Where the needle leaves the paint chamber of a spray gun, a soft PTFE packing seals it. Please design the part that squeezes this packing and can be tightened as it wears.

Measure from the rear face of the gun's head. The hole there is threaded M8 × 0.75 to 7.8 mm deep. The packing is 7.25 mm across with a 3 mm bore, and its back lies 5.5 mm down the hole. The needle, 2.97 mm, slides through by 3.5 mm and must not touch. Behind the head, the released trigger comes to rest on this part, 5.2 mm out from the face; the trigger's slot there is 4.8 mm wide. Take up no more than 1 mm of wear, or the trigger swings so far forward that the loose button behind it can slip off the air valve's stem. The part enters sideways through a gap 23.5 mm long, before the trigger is fitted. Paint and thinner reach it. 30,000 a year.

This is a hollow hexagon-headed screw, turned from free-cutting brass bar and nickel plated against paint and thinner.

The front 6 mm is threaded, and its flat end presses the packing. A 3.2 mm bore clears the needle by 0.115 mm a side, small enough that the PTFE is held back from creeping out along it. Behind the thread a 1.5 mm neck, 6.8 mm across, gives the threading tool its run-out.

With the end on a new packing, the hexagon stands 2 mm off the head's face. Only half of that may be used for taking up wear, and as drawn nothing stops a spanner from closing the rest too. So the thread and the neck must each end 1 mm sooner, at 5 and 6.5 mm from the front, with the back left where it is. The hexagon, then 4.2 mm long, meets the face after 1 mm of wear, and a new packing is due. The 9 mm hexagon is 3.2 mm long, enough for a thin spanner, and wider than the trigger's 4.8 mm slot, so it also serves as the trigger's stop. At 10.7 mm overall its back is 5.2 mm from the face, and the nut passes easily through the side gap. Tightening it later lets the trigger rest a little further forward.

The model, in CadQuery:

```python
"""Packing nut. z runs back from the end that presses the packing, 5.5 mm inside the head's rear face."""

from math import cos, radians, tan
import cadquery as cq

GLAND_THREAD = (8, 0.75)
FLATS = 9
BORE = 3.2
THREAD_TO, NECK_TO, HEAD_TO = 6, 7.5, 10.7

d, pitch = GLAND_THREAD
thread = cq.Workplane("XY").circle(d / 2).extrude(THREAD_TO).edges("%CIRCLE").chamfer(0.7 * pitch)
neck = cq.Workplane("XY", origin=(0, 0, THREAD_TO)).circle(6.8 / 2).extrude(NECK_TO - THREAD_TO)

# hexagon with its corners turned off at 30 degrees
r = FLATS * 1.16 / 2
edge = 0.09 * FLATS
drop = edge * tan(radians(30))
turned = (
    cq.Workplane("XZ")
    .polyline([
        (0, NECK_TO),
        (r - edge, NECK_TO),
        (r, NECK_TO + drop),
        (r, HEAD_TO - drop),
        (r - edge, HEAD_TO),
        (0, HEAD_TO),
    ])
    .close()
    .revolve(360, (0, 0, 0), (0, 1, 0))
)
head = (
    cq.Workplane("XY", origin=(0, 0, NECK_TO))
    .polygon(6, FLATS / cos(radians(30)))
    .extrude(HEAD_TO - NECK_TO)
    .intersect(turned)
)

result = thread.union(neck).union(head).faces("<Z").workplane(origin=(0, 0, 0)).hole(BORE)
```
